A bent 6 mm rod is screwed into the flat edge of a surgical cutter's handle and acts as a stop. If it turned, its curve would leave the plane of the handles and its tip would miss the landing. This part must hold it at the chosen angle.

The rod has an M6 × 0.75 thread that ends 4.5 mm out from the handle's edge; beyond that it is plain, 6 mm in diameter, and starts to bend 10 mm out. The edge is 19.2 mm wide. The part goes on over the rod's threaded foot before the rod enters the handle. The rod stops short of the bottom of its hole, so its 2.2 kN thrust passes through this part and presses it against the handle's edge. It is washed and steamed at 134 °C, and no open thread should be left to hold soil. Quantity: 2,000 a year.

A jam nut does this: tightened against the handle's edge, it loads the rod's thread and stops it turning. I turn it from hexagon bar of 420 stainless, drill, recess, tap and part it off, then harden it to about 40 HRC.

It is 5 mm high and 8 mm across flats, which keeps it on the straight foot of the rod and well inside the edge's width. The outer 1.5 mm is bored to 6.2 mm. The rod's thread ends 4.5 mm out, inside this recess, so the nut can tighten fully and no thread stays open. That leaves 3.5 mm of thread in the nut. The rod's thrust adds to the load from tightening. At 3 N·m that load is about 3,000 N·mm / (0.2 × 6 mm) = 2,500 N, so the nut carries up to 4,700 N. On the nut's round face, 7.6 mm outside and 6 mm inside, 4,700 N / 17 mm² is about 280 MPa. In the thread, counting half its length as metal at 5.2 mm diameter, 4,700 N / 29 mm² is about 160 MPa of shear. Even soft 420 stainless, which yields at about 345 MPa, or 200 MPa in shear, bears both.

Both end faces are chamfered, so no corner catches a glove. The recess must face outward. The wall is only about 1 mm at the flats, so it takes a modest tightening torque, 3 N·m. Whether it holds through repeated snaps is to be tested.

The part in CadQuery (millimetres):

```python
"""Lock nut. Jammed on the handle, it keeps the stop rod's curve in the plane of the handles."""

from math import cos, radians, tan
import cadquery as cq

NUT_FACE, NUT_CHAMFER = 0.95, 30  # a nut's round face as a share of its flats, and the angle beyond it
ROD_D = 6
ROD_NUT = (ROD_D, 8, 5)
RECESS_D, RECESS_L = 6.2, 1.5  # the rod's thread ends in this recess of its lock nut


def nut(thread, flats, height):
    face, drop = NUT_FACE * flats / 2, flats / 8
    rim = face + drop / tan(radians(NUT_CHAMFER))
    body = (
        cq.Workplane("XZ")
        .polyline([(thread / 2, 0), (face, 0), (rim, drop), (rim, height - drop), (face, height), (thread / 2, height)])
        .close()
        .revolve(360, (0, 0, 0), (0, 1, 0))
    )
    hexagon = cq.Workplane("XY").polygon(6, flats / cos(radians(30))).extrude(height)
    return body.intersect(hexagon)


lock = (
    nut(*ROD_NUT)
    .faces(">Z")
    .workplane(origin=(0, 0, ROD_NUT[2]))
    .hole(RECESS_D, RECESS_L)
)

result = lock
```
